Please design the 462 mm long body of a belt-driven axis; 1,000 a year. Heights are from the underside, widths from the centre.

- A piston carriage with 17.75 mm rings runs in it, axis at 27, and needs an 18 H9 bore. Its 3.2 mm web rises to a driver above, with a 3.8 mm plastic fin before and behind it that lifts the cover strip.
- The driver's bars slide on the top at height 40, from 6.3 to 8.8 out, with 120 N down and 11 N m of pitch.
- A steel cover strip, 8 x 0.15, lies at 39.5. A 1.5 x 1.5 magnet strip sits under each edge, centred 3.65 out.
- The belt, 12 wide, returns at heights 6.8 to 8.2.
- End housings, 40 wide: M5 screws at ±14.5, height 34, reaching 10.2 in; 4 mm pins at ±14.5, height 4, reaching 6 in.
- Size-8 switches drop into each side at height 17.7: mouth 5.2, inside 6.5, depth 5.

Dusty hall; keep it light.

A constant section with a bore, a return duct and two switch grooves calls for extrusion, in 6063-T6, anodised against wear. The section is 39 mm wide, just inside the housings, with walls of 1.7 mm around the hollow and the bore.

It is extruded with the slot closed, so the tube stays stiff while the bore is sized. The slot is then cut 4.2 mm wide, which leaves the web 0.5 mm and the fins 0.2 mm on each side. Above it a recess 8.8 mm wide and 0.5 mm deep takes the cover strip, which overlaps the slot by 1.9 mm on each side and lies below the sliding bars. Two grooves in the recess floor hold the magnet strips flush.

The M5 ports are part of the section and only need tapping, 13 mm deep. The pin holes are 4.1 mm, so the pins slip in; they are 8 mm deep for 6 mm of pin.

The model, in CadQuery:

```python
"""Profile."""

import math
import cadquery as cq

LENGTH = 552
DECK_Z = 39.5  # the cover strip lies at this height from end to end
BORE_D, BORE_Z = 18, 27  # carrier bore
PITCH = {2: 0.4, 3: 0.5, 4: 0.7, 5: 0.8}
POINT = 140  # drill point
LEAD = 0.3  # chamfer at the mouth of a pin hole
REAM_STOCK = 0.2
HOUSING_L = 45
TIE_X = 14.5
TIE_Z = 34
FOOT_Z = 4
DOWEL_D = 4
DOWEL_HOLE = (6.5, 8)
DOWEL_SLIP_D = 4.1  # the dowels are pressed into the housing and slip into the profile
PROFILE_W, PROFILE_H, PROFILE_L = 39, 40, LENGTH - 2 * HOUSING_L
PROFILE_SHOULDER = [(19.5, 36.8), (18.8, 37.2), (18.8, 38.2), (17, 39.3)]
PROFILE_BEVEL, PROFILE_R = (1.5, 2), 0.3
RECESS_W, SLOT_W = 8.8, 4.2
HOLD_W, HOLD_T = 1.5, 1.5  # a magnet strip under each edge of the cover strip holds it down with about 100 times its weight
HOLD_X = (RECESS_W - HOLD_W) / 2
PORT_SLIT, PORT_TAP = 2, 13
SWITCH_Z, SWITCH_MOUTH, SWITCH_LIP, SWITCH_H, SWITCH_DEPTH = 17.7, 5.2, 1.5, 6.5, 5  # T-slot for size-8 proximity switches, which drop in through its mouth
PROFILE_WALL, BOSS_R, VOID_R = 1.7, 4, 1.2
SIDES = (1, -1)


def both(points):
    """The points and their mirror images."""
    return [(s * u, v) for u, v in points for s in SIDES]


def symmetric(half):
    """An outline from its right half, given from the bottom up."""
    return [*half, *[(-u, v) for u, v in reversed(half)]]


def end_plane():
    """The end of the profile at +y, from which sections are extruded over its length."""
    return cq.Workplane("XZ", origin=(0, PROFILE_L / 2, 0))


def at(edge, *corners):
    """True where a lengthwise edge lies at one of the (x, z) corners, on either side."""
    c = edge.Center()
    return any(math.hypot(abs(c.x) - u, c.z - v) < 0.01 for u, v in corners)


def drilled(d, depth, lead=0):
    """The room of a blind hole below z = 0, with a chamfer at the mouth and the drill's point."""
    tip = depth + d / 2 / math.tan(math.radians(POINT / 2))
    outline = [(0, 0), (d / 2 + lead, 0), (d / 2, -lead), (d / 2, -depth), (0, -tip)]
    return cq.Workplane("XZ").polyline(outline).close().revolve(360, (0, 0, 0), (0, 1, 0))


def profile_voids():
    """The hollow in which the belt returns, and the two hollows beside the tube."""
    half, inside = PROFILE_W / 2, PROFILE_W / 2 - PROFILE_WALL
    tube_r = BORE_D / 2 + PROFILE_WALL
    foot = (TIE_X - BOSS_R, FOOT_Z + BOSS_R)
    pocket = (half - SWITCH_DEPTH - PROFILE_WALL, SWITCH_Z - SWITCH_H / 2 - PROFILE_WALL)
    rib = SWITCH_Z + SWITCH_H / 2  # ribs from the tube to the sides
    lower = (
        end_plane()
        .polyline(symmetric([
            (foot[0], PROFILE_WALL), foot, (inside, foot[1]),
            (inside, pocket[1]), pocket, (pocket[0], rib),
        ]))
        .close()
        .extrude(PROFILE_L)
        .cut(end_plane().center(0, BORE_Z).circle(tube_r).extrude(PROFILE_L))
    )
    lower = lower.edges("|Y").filter(lambda e: not at(e, foot, pocket)).fillet(VOID_R)
    lower = lower.edges("|Y").filter(lambda e: at(e, foot)).fillet(BOSS_R)
    lower = lower.edges("|Y").filter(lambda e: at(e, pocket)).fillet(PROFILE_WALL)

    bottom, top = rib + PROFILE_WALL, TIE_Z - BOSS_R
    upper = (
        end_plane()
        .moveTo(math.sqrt(tube_r**2 - (bottom - BORE_Z) ** 2), bottom)
        .threePointArc((tube_r, BORE_Z), (math.sqrt(tube_r**2 - (top - BORE_Z) ** 2), top))
        .lineTo(inside, top)
        .lineTo(inside, bottom)
        .close()
        .extrude(PROFILE_L)
        .edges("|Y")
        .fillet(VOID_R)
    )
    return lower, upper, upper.mirror("YZ")


def profile_body():
    """The extruded section, its slot still closed: tube, screw ports, switch slots, and hollows."""
    half = PROFILE_W / 2
    port_r = (5 - PITCH[5]) / 2
    slit_x = TIE_X + math.sqrt(port_r**2 - (PORT_SLIT / 2) ** 2)
    port = (
        end_plane()
        .moveTo(PROFILE_W, TIE_Z - PORT_SLIT / 2)
        .lineTo(slit_x, TIE_Z - PORT_SLIT / 2)
        .threePointArc((TIE_X - port_r, TIE_Z), (slit_x, TIE_Z + PORT_SLIT / 2))
        .lineTo(PROFILE_W, TIE_Z + PORT_SLIT / 2)
        .close()
        .extrude(PROFILE_L)
    )
    mouths = (
        end_plane()
        .pushPoints(both([(half, SWITCH_Z)]))
        .rect(2 * SWITCH_DEPTH - 1, SWITCH_MOUTH)
        .extrude(PROFILE_L)
    )
    slots = (
        end_plane()
        .pushPoints(both([(half - (SWITCH_LIP + SWITCH_DEPTH) / 2, SWITCH_Z)]))
        .rect(SWITCH_DEPTH - SWITCH_LIP, SWITCH_H)
        .extrude(PROFILE_L)
    )
    body = (
        end_plane()
        .polyline(symmetric([
            (half - PROFILE_BEVEL[0], 0), (half, PROFILE_BEVEL[1]),
            *PROFILE_SHOULDER, (PROFILE_SHOULDER[-1][0], PROFILE_H),
        ]))
        .close()
        .extrude(PROFILE_L)
        .cut(port)
        .cut(port.mirror("YZ"))
        .cut(mouths)
        .cut(slots)
        .edges("|Y")
        .fillet(PROFILE_R)
    )
    body = body.cut(end_plane().center(0, BORE_Z).circle(BORE_D / 2).extrude(PROFILE_L))
    body = body.cut(
        end_plane()
        .pushPoints(both([(TIE_X, FOOT_Z)]))
        .circle((DOWEL_D - 2 * REAM_STOCK) / 2)
        .extrude(PROFILE_L)
    )
    for void in profile_voids():
        body = body.cut(void)
    return body


profile = profile_body()
for width, z in ((SLOT_W, BORE_Z), (RECESS_W, DECK_Z)):
    profile = profile.cut(
        cq.Workplane("XY", origin=(0, 0, z)).box(width, PROFILE_L, PROFILE_H, centered=(True, True, False))
    )
for s in SIDES:
    profile = profile.cut(
        cq.Workplane("XY", origin=(s * HOLD_X, 0, DECK_Z - HOLD_T))
        .box(HOLD_W, PROFILE_L, HOLD_T, centered=(True, True, False))
    )

dowel_hole = drilled(DOWEL_SLIP_D, DOWEL_HOLE[1], lead=LEAD)
for end in SIDES:
    end_hole = dowel_hole.rotate((0, 0, 0), (1, 0, 0), -90 * end)
    for s in SIDES:
        profile = profile.cut(
            cq.Workplane("XZ", origin=(s * TIE_X, end * (PROFILE_L / 2 - PORT_TAP), TIE_Z))
            .circle(5 / 2)
            .extrude(-end * 2 * PORT_TAP)
        )
        profile = profile.cut(end_hole.translate((s * TIE_X, end * PROFILE_L / 2, FOOT_Z)))

result = profile
```
